The shaft of a small hybrid stepper motor carries, measured from its rear end, a 5 mm bore bearing at 0.3 to 5.3 mm, a 2 mm spacer, a rotor pack with 5.5 mm H6 bore at 7.3 to 20.3 mm, and a second 5 mm bearing at 22.3 to 27.3 mm. A hub with a 4.5 mm H6 bore starts at 35.3 mm and ends at 48.2 mm; its bore has a 0.3 mm chamfer at the rear, and its last 4.6 mm must not be stretched. The pack contains an axially magnetised ring, whose flux must not leak through the shaft. Torque reaches 85 mNm, with 20 N sideways at the hub's tip and 40 N pushing rearward. Pressing the hub on takes up to 3.3 kN, backed at the rear end. It runs in office air, 100,000 a year.

Flux decides the material: austenitic 303 is practically non-magnetic and turns well. It is turned from drawn bar, then journals and seats are ground in one holding so that they run true. The centre hole in the rear end serves for that: it is a 60° one, 1.6 mm across, with a 0.8 mm pilot reaching 2 mm deep. In a plain 90° cone a 60° centre would stand on its point; here it bears on the flank, and the pilot keeps its point free.

A 7 mm collar between 20.3 and 22.3 mm stops the rotor on one side and the front bearing on the other. The rotor seat is 5.52 mm, so the pack slides freely over the 5 mm rear journal before it grips. In front, the shaft steps down to 4.52 mm for the hub through a 45° cone, on which the hub's chamfer stops. The last 4 mm or so are 4.47 mm, which guides the hub on and leaves its tip unstretched.

Undercuts beside the collar let the wheel run out. The front one is 4.7 mm across and the weakest place in bending, at 42 MPa under the side load. Pressing is harsher: 3.3 kN gives 190 MPa there and 250 MPa on the rear face, which is why the bar is drawn, not annealed.

The part in build123d (millimetres):

```python
"""Shaft."""

from build123d import *

BELL_H = 9.5
LEAD_IN = 0.3
SHEET, SHEETS, END_SHEETS = 0.5, 20, 2
STACK = SHEET * (SHEETS + 2 * END_SHEETS)
SHAFT_D, SHAFT_OUT, SHAFT_CHAMFER = 5, 18.5, 0.3  # ground to k5 under the bearings and h6 outside
SHAFT_COLLAR_D, UNDERCUT_W, UNDERCUT = 7, 0.8, 0.15  # the collar stops the rotor and the front bearing
CENTRE_D, CENTRE_PILOT, CENTRE_DEPTH = 1.6, 0.8, 2  # 60 degree centre hole in the rear end, for grinding; its pilot frees the centre's point
HALF_L, ROTOR_BORE, ROTOR_PRESS, ROTOR_LEAD = 5.5, 5.5, 0.02, 0.5  # fit H6/p6
MAGNET_T = 2
SPACER_H = 2
BEARING_W = 5
ROTOR_L = 2 * HALF_L + MAGNET_T
FRONT_FLOOR = (ROTOR_L - STACK) / 2 + SPACER_H + BEARING_W  # depth of a bearing pocket from the stack
SHAFT_L = SHAFT_OUT + BELL_H + STACK + FRONT_FLOOR + SHAFT_CHAMFER
ROTOR_AT = SHAFT_CHAMFER + BEARING_W + SPACER_H  # from the rear end
SHAFT_COLLAR_AT = ROTOR_AT + ROTOR_L
HUB_AT = 14.3
HUB_BORE, HUB_PRESS, BORE_CHAMFER = 4.5, 0.02, 0.3  # fit H6/r5; the bore's chamfer stops on a cone of the shaft
STUB_PLAY, STUB_CHAMFER = 0.03, 0.15  # the shaft's end guides the hub on, and leaves the nose unstrained
COLLAR_L = 8.3
BASE = (Align.CENTER, Align.CENTER, Align.MIN)


def section(*points):
    """Half a section through the axis, from (radius, z) points."""
    with BuildSketch(Plane.XZ) as half:
        Polygon(*points, align=None)
    return half.sketch


def shaft_rear():
    """Rear journal and rotor seat as (radius, z), from the rear end to the collar's undercut."""
    journal, seat, start = SHAFT_D / 2, (ROTOR_BORE + ROTOR_PRESS) / 2, ROTOR_AT + LEAD_IN
    return [(journal - SHAFT_CHAMFER, 0), (journal, SHAFT_CHAMFER), (journal, start), (seat, start + ROTOR_LEAD), (seat, SHAFT_COLLAR_AT - UNDERCUT_W)]


def shaft_front():
    """Front journal, stop cone, hub seat and stub as (radius, z), from the collar's undercut to the front end."""
    journal, seat, stub = SHAFT_D / 2, (HUB_BORE + HUB_PRESS) / 2, (HUB_BORE - STUB_PLAY) / 2
    shoulder = SHAFT_L - SHAFT_OUT + HUB_AT
    cone = shoulder - COLLAR_L + HUB_BORE / 2 + BORE_CHAMFER  # its tip, on the axis
    return [(journal, SHAFT_COLLAR_AT + SPACER_H + UNDERCUT_W), (journal, cone - journal), (seat, cone - seat), (seat, shoulder - LEAD_IN),
            (stub, shoulder), (stub, SHAFT_L - STUB_CHAMFER), (stub - STUB_CHAMFER, SHAFT_L)]


rear, front = shaft_rear(), shaft_front()
with BuildPart() as shaft:
    revolve(section((0, 0), *rear, (rear[-1][0] - UNDERCUT, rear[-1][1]), (rear[-1][0] - UNDERCUT, SHAFT_COLLAR_AT),
                    (SHAFT_D / 2 - UNDERCUT, SHAFT_COLLAR_AT), (SHAFT_D / 2 - UNDERCUT, front[0][1]), *front, (0, SHAFT_L)), Axis.Z)
    with Locations((0, 0, SHAFT_COLLAR_AT)):
        Cylinder(SHAFT_COLLAR_D / 2, SPACER_H, align=BASE)
    Cone(CENTRE_D / 2, 0, CENTRE_D / 2 * 3 ** 0.5, align=BASE, mode=Mode.SUBTRACT)  # 60 degrees
    Cylinder(CENTRE_PILOT / 2, CENTRE_DEPTH, align=BASE, mode=Mode.SUBTRACT)

result = shaft.part
```
